All electronics in the robot's torso should come out through the back in one piece. Please design the carrier for them; 150 a year.

- It screws to two upright tubes, 200 mm apart, which have M4 threads 280 mm apart in height.
- It must pass a rear opening of 226 × 318 mm with 6 mm corners.
- Computer: mini-ITX, 170 × 170 mm, holes at (0, 0), (157.5, 0), (0, 154.9) and (157.5, 132.1), on 8 mm standoffs that clinch into 5.4 mm holes. It runs warm.
- Supply: 129 × 97 × 30 mm, two M3 threads in its base, 66 mm apart.
- Signal board: 100 × 60 mm, holes 90 × 50 mm, same standoffs.
- One M4 earth stud, and M3 studs for a wire clamp and a fuse holder.

The load is about 1 kg, with the jolts of door sills. The carrier is part of the earth path.

A flat sheet carries this load if its ends are stiffened. I laser cut 1.21 mm galvanised steel, which stays bare so that the earth stud makes contact, and bend a 10 mm lip along the top and bottom.

The outside is 220 × 310 mm. It passes the opening with 3 mm at each side and 4 mm above and below, and its square corners clear the 6 mm rounds.

The computer goes on top. The supply and the signal board, turned upright, stand side by side below it with 4.5 mm between them. A 120 × 120 mm window behind the computer lets air reach the underside of its board.

The four mounting holes are 5.5 mm for M4, which takes up the scatter of a welded frame. Standoffs and studs clinch into the sheet, so nothing turns loose behind the tray when a board is changed.

The model, in FreeCAD:

```python
"""Tray."""

import FreeCAD as App
import Part
from FreeCAD import Vector

THIN = 1.21
CLEAR = {3: 3.4, 4: 4.5, 5: 5.5, 8: 9, 10: 11}
SHELL_HOLE = 5.5
TRAY_CLAMP = (-30, -138)
UPRIGHT_X = 100
TRAY = (220, 310)
TRAY_LIP = 10
TRAY_SCREW_Y = 140
TRAY_BEND_R = 1.5
SUPPLY_AT = (-30, -83)
SUPPLY_PITCH = 66
COMPUTER_AT = (0, 56)
COMPUTER_HOLES = [(-78.65, -80.1), (78.83, -80.1), (-78.65, 74.84), (78.83, 51.98)]
BOARD_AT = (69, -82)
BOARD_PITCH = (90, 50)
STANDOFF_D = 5.4
TRAY_EARTH = (-70, -143)
FUSE_STUD = (-99, 20)
SIDES = (1, -1)


def corners(dx, dy, centre=(0, 0)):
    """The four corners of a pattern dx by dy."""
    return [(centre[0] + i * dx / 2, centre[1] + j * dy / 2) for j in (-1, 1) for i in (-1, 1)]


def trough(width, z, radius):
    """A block as long as the tray and width across, from z up, with its two long bottom edges rounded."""
    block = Part.makeBox(TRAY[0], width, TRAY_LIP, Vector(-TRAY[0] / 2, -width / 2, z))
    edges = [e for e in block.Edges if abs(e.CenterOfMass.x) < 1e-6 and abs(e.CenterOfMass.z - z) < 1e-6]
    return block.makeFillet(radius, edges)


TRAY_SCREWS = corners(2 * UPRIGHT_X, 2 * TRAY_SCREW_Y)
SUPPLY_SCREWS = [(SUPPLY_AT[0] + s * SUPPLY_PITCH / 2, SUPPLY_AT[1]) for s in SIDES]
TRAY_STANDOFFS = [(COMPUTER_AT[0] + x, COMPUTER_AT[1] + y) for x, y in COMPUTER_HOLES] + corners(*BOARD_PITCH[::-1], BOARD_AT)

# Sheet with a lip bent up along each long side
tray = trough(TRAY[1], 0, TRAY_BEND_R + THIN).cut(trough(TRAY[1] - 2 * THIN, THIN, TRAY_BEND_R))

# Window under the computer
window = Part.makeBox(120, 120, THIN, Vector(COMPUTER_AT[0] - 60, COMPUTER_AT[1] - 60, 0))
window = window.makeFillet(10, [e for e in window.Edges if abs(e.CenterOfMass.z - THIN / 2) < 1e-6])

cuts = [window]
for places, d in ((TRAY_SCREWS, SHELL_HOLE), (SUPPLY_SCREWS, CLEAR[3]), (TRAY_STANDOFFS, STANDOFF_D), ([TRAY_EARTH], 4), ([TRAY_CLAMP, FUSE_STUD], 3)):
    for x, y in places:
        cuts.append(Part.makeCylinder(d / 2, THIN + 2, Vector(x, y, -1)))

result = tray.cut(cuts).removeSplitter()
Part.show(result)
```
